Design the outer skin of a windowed oven door, 2,000 a year. Datum is the window's centre, on the door's front face.

Users look through it at an opening 300 x 275. A guard glass 326 x 302 is taped behind the skin. The door turns on a vertical axis 205 to the right and 10 behind the face: an 8 mm bolt above, a bush 12 across below. The hinge plates' inner faces lie 210.5 above and 211 below the datum, and the lower bush's flange and a collar need 2 mm at the bottom. A latch bush 14 across, with level flats 12.5 apart, sits 200 left and 28 up. An M16 cable bush leaves through the right edge, 185 down and 16 behind the face.

Stay within 224 left, 230 right and 45 back. The skin carries 7.5 kg of door. Fully open, it rests on a 12 mm square buffer with 1.7 kN, where a welded bar backs it. Hands touch every edge.

This is a folded pan in 1.5 mm DC01, laser cut and bent, since 2,000 a year doesn't pay for a press tool of this size. It is 440 wide, 418 high and 31 deep. The height leaves 2 mm below for bush flange and collar, and 1.5 above.

The flanges stiffen the face round a large window and give the pivots and the cable bush something to pass through. At the corners they overlap behind a relief slit, so nothing has to be welded and ground there.

The window is 312 x 288 with R20 corners. It shows the whole opening and leaves a 7 mm lap for the guard glass and its tape. The latch hole repeats the bush's two flats, so the bush can't turn. Round holes have 0.4 play. The lower pivot hole ends only 0.8 from the bend, which would pull it out of round, so it is laser cut at 8.4 like the upper one and opened to 12.4 after bending.

The edges of window, rim and outer corners are broken by 0.25 before powder coating, because hands meet them and coating thins on a sharp edge.

CAD program (build123d, mm):

```python
"""Door pan."""

from build123d import *

CORNER_GAP = 0.25  # between flanges that meet
FITTING_D = 16
CX, CZ = 365, 239  # axis of chamber, window and door
DOOR_W, DOOR_H, DOOR_D, DOOR_T, DOOR_Y = 440, 418, 31, 1.5, -70
WINDOW_W, WINDOW_H, WINDOW_R = 312, 288, 20
PIVOT_X = 570
PIVOT_Y = -60
PIVOT_D = 10
SHOULDER_D = 8
BUSH_WALL = 1
LOWER_SEAT = PIVOT_D + 2 * BUSH_WALL
LATCH = (165, 267)
LATCH_BUSH_D = 14
LATCH_BUSH_FLATS = 12.5
DOOR_GLAND = CONDUIT_Y, CONDUIT_Z = -54, 54
PANEL_PLAY = 0.4
EDGE_BREAK = 0.25  # on the edges of window, rim and outer corners
LOW = (Align.CENTER, Align.CENTER, Align.MIN)
HIGH = (Align.CENTER, Align.CENTER, Align.MAX)
CUT = Mode.SUBTRACT


def outline(*points):
    return Face(Wire.make_polygon([(u, v, 0) for u, v in points]))


def double_d(d, flats, z=0):
    with BuildSketch(Plane.XY.offset(z)) as sketch:
        Circle(d / 2)
        Rectangle(d, flats, mode=Mode.INTERSECT)
    return sketch.sketch


def window_outline(grow):
    with BuildSketch() as sketch:
        RectangleRounded(WINDOW_W + 2 * grow, WINDOW_H + 2 * grow, WINDOW_R + grow)
    return sketch.sketch


def level_edges(builder, z):
    return builder.edges().filter_by_position(Axis.Z, z - 0.01, z + 0.01)


def bent(t, *points):
    """Section of folded sheet, inner radius t. The points follow one face; the metal lies to their left."""
    path = [Vector(*p) for p in points]
    ways = [(b - a).normalized() for a, b in zip(path, path[1:])]
    lefts = [Vector(-w.Y, w.X) for w in ways]
    edges = [Edge.make_line(path[0], path[0] + lefts[0] * t), Edge.make_line(path[-1], path[-1] + lefts[-1] * t)]
    for depth in (0, t):
        last = path[0] + lefts[0] * depth
        for corner, a, b in zip(path[1:], lefts, lefts[1:]):
            reach = 2 * t if a.cross(b).Z > 0 else -t
            centre = corner + (a + b) * (reach / (1 + a.dot(b)))
            start, mid, end = (centre + n * (depth - reach) for n in (a, (a + b).normalized(), b))
            edges += [Edge.make_line(last, start), Edge.make_three_point_arc(start, mid, end)]
            last = end
        edges.append(Edge.make_line(last, path[-1] + lefts[-1] * depth))
    return Face(Wire.combine(edges)[0])


def flange(length, high, t, lip=0, wings=0, overlap=0, mitre=False):
    """Edge flange along X on a sheet that lies on z = 0 toward +y. lip: a return. To close a corner, the leg runs on by wings, or leg and bend by overlap."""
    with BuildPart() as part:
        path = [(lip, high)] * bool(lip) + [(0, high), (0, 0), (3 * t, 0)]
        extrude(Plane.YZ * bent(t, *path), length / 2 + overlap, both=True)
        if wings:
            with Locations((0, t / 2, 2 * t + CORNER_GAP)):
                Box(length + 2 * wings, t, high - 2 * t - CORNER_GAP - bool(lip) * (2 * t + CORNER_GAP), align=LOW)
        if overlap:
            with Locations((0, 2.5 * t)), GridLocations(length + overlap, 0, 2, 1):
                Box(overlap, t, t, align=LOW, mode=CUT)
        if mitre:
            for s in (-1, 1):
                extrude(Plane.XZ * outline((s * length / 2, 2 * t), (s * length, 2 * t), (s * length, high), (s * (length / 2 - high + 2 * t), high)), t, both=True, mode=CUT)
    return part.part


def between_bends(size, t):
    return size - 4 * t - 2 * CORNER_GAP


def pan(w, h, deep, t, lip=0):
    """Folded pan, its face on z = 0 and its flanges toward -z. The corners overlap, with a relief slit, and are not welded"""
    with BuildPart() as part:
        Box(w - 4 * t, h - 4 * t, t, align=HIGH)
        for s in (-1, 1):
            with Locations(Plane((0, s * h / 2, 0), x_dir=(s, 0, 0), z_dir=(0, 0, -1))):
                add(flange(between_bends(w, t), deep, t, lip=lip, wings=t))
            with Locations(Plane((s * w / 2, 0, 0), x_dir=(0, -s, 0), z_dir=(0, 0, -1))):
                add(flange(h - 4 * t, deep, t, overlap=2 * t - CORNER_GAP))
    return part.part


def about(centre, *points):
    return [(u - centre[0], v - centre[1]) for u, v in points]


def latch_hole():
    return double_d(LATCH_BUSH_D + PANEL_PLAY, LATCH_BUSH_FLATS + PANEL_PLAY)


def door_blank():
    with BuildPart() as door:
        add(pan(DOOR_W, DOOR_H, DOOR_D, DOOR_T))
        extrude(window_outline(0), -DOOR_T, mode=CUT)
        with BuildSketch():
            with Locations(*about((CX, CZ), LATCH)):
                add(latch_hole())
        extrude(amount=-DOOR_T, mode=CUT)
        with Locations((PIVOT_X - CX, 0, DOOR_Y - PIVOT_Y)):
            Cylinder((SHOULDER_D + PANEL_PLAY) / 2, DOOR_H, rotation=(90, 0, 0), mode=CUT)
        with Locations((DOOR_W / 2, CONDUIT_Z - CZ, DOOR_Y - CONDUIT_Y)):
            Cylinder((FITTING_D + PANEL_PLAY) / 2, 2 * DOOR_T, rotation=(0, 90, 0), mode=CUT)
    return door.part


with BuildPart() as door:
    add(door_blank())
    with Locations((PIVOT_X - CX, -DOOR_H / 2, DOOR_Y - PIVOT_Y)):
        Cylinder((LOWER_SEAT + PANEL_PLAY) / 2, 4 * DOOR_T, rotation=(90, 0, 0), mode=CUT)
    window = door.faces().sort_by(Axis.Z)[-1].inner_wires().sort_by(SortBy.LENGTH)[-1]
    corners = door.edges().filter_by(Axis.Z).group_by(Axis.X)
    chamfer([*window.edges(), *level_edges(door, -DOOR_D), *corners[0], *corners[-1]], EDGE_BREAK)

result = door.part
```
